Two of these beams carry a 65 kg switch box on an upright busway; make 2,000 a year. Datum: box back y = 0, centreline x = 0, lower screw row z = 0.

- Box: M6 screws at x = ±236, z = 0 and 40.
- Busway: rails run along z at x = ±83 to ±95, with their face at y = 71.
- Clamps: each rail has a hook on an M8 carriage bolt with an 8 mm square neck, at x = ±101 when tight. Hooks must slide 14 mm outward to pass the rails. A heel tenon, 6 mm along x and 8 mm along z, enters the beam by 4 mm at x = ±133 when tight.
- A bracket on the box's back fills x = 60 to 98 above z = 25.

Each hook can pull 550 N away from the box. Each beam also takes 320 N along the rails.

The beam spans 472 mm between screws and must stand 71 mm off the box. A channel section does both: one flange on the box, one on the rails, a web between. I fold it from 4 mm S355 with 6 mm radii and zinc plate it.

The rail flange is 300 mm long, enough to support the hooks when slid out. Beyond it the web tapers from 58 mm to 16 mm at the ends, following the falling moment. The stress is highest near x = 190, where the web is 40 mm deep: 550 N x 46 mm on the web alone, 4 x 40² / 6 mm³, gives 24 MPa.

The box flange rises to z = 52 only as two 30 mm ears, for the upper screws. Between them it stops at z = 10, below the bracket. The 320 N load at 71 mm then puts about 285 N into each screw.

Slots 22.5 x 8.5 mm guide the square necks through their 14 mm. Windows 7 x 9 mm take the tenons, so a hook can't slide until its nut is backed off.

CAD program (CadQuery, mm):

```python
"""Saddle. A beam from end wall to end wall that sits on the busway's rails"""

import cadquery as cq


def both(xs, ys):
    """A pattern that is mirrored about x = 0."""
    return [(s * x, y) for s in (1, -1) for x in xs for y in ys]


HALF = 250
BACK = 466
WRAP = 490
SEAM = HALF - 14
HANGER_W = 190
BUS_FACE = 537
RAIL_W = 12
HOOK_X = HANGER_W / 2 + 6
HOOK_HEEL = 32
HOOK_SLIDE = RAIL_W + 2
SADDLE_T = 4
SADDLE_R = 6
HOOK_T = 6
SADDLE_HOLES = both([SEAM], [0, 40])

depth, end, reach = BUS_FACE - BACK, WRAP / 2, HOOK_X + HOOK_HEEL + HOOK_SLIDE + 3
half = [(end, 0), (end, 16), (reach, depth - 13), (reach, depth)]

t, r, bottom = SADDLE_T, SADDLE_R, -22
ro = r + t
section = (
    cq.Workplane("YZ")
    .moveTo(0, 52)
    .lineTo(0, bottom + ro)
    .tangentArcPoint((ro, bottom), relative=False)
    .lineTo(depth - ro, bottom)
    .tangentArcPoint((depth, bottom + ro), relative=False)
    .lineTo(depth, 20)
    .lineTo(depth - t, 20)
    .lineTo(depth - t, bottom + ro)
    .tangentArcPoint((depth - ro, bottom + t), relative=False)
    .lineTo(ro, bottom + t)
    .tangentArcPoint((t, bottom + ro), relative=False)
    .lineTo(t, 52)
    .close()
)
outline = (
    cq.Workplane("XY")
    .polyline(half + [(-x, y) for x, y in half[::-1]])
    .close()
    .extrude(60, both=True)
)
notch = cq.Workplane("XY", origin=(0, 0, 10)).box(
    2 * (end - 30), SADDLE_T, 42, centered=(True, False, False)
)
screw_holes = (
    cq.Workplane("XZ").pushPoints(SADDLE_HOLES).circle(7 / 2).extrude(-SADDLE_T)
)

# the hooks slide out to pass the rails
slots = (
    cq.Workplane("XZ", origin=(0, depth, 0))
    .pushPoints(both([HOOK_X + HOOK_SLIDE / 2], [0]))
    .rect(HOOK_SLIDE + 8.5, 8.5)
    .extrude(SADDLE_T)
)
heels = (
    cq.Workplane("XZ", origin=(0, depth, 0))
    .pushPoints(both([HOOK_X + HOOK_HEEL], [0]))
    .rect(HOOK_T + 1, 9)
    .extrude(SADDLE_T)
)

result = (
    section.extrude(HALF, both=True)
    .intersect(outline)
    .cut(notch)
    .cut(screw_holes)
    .cut(slots)
    .cut(heels)
)
```
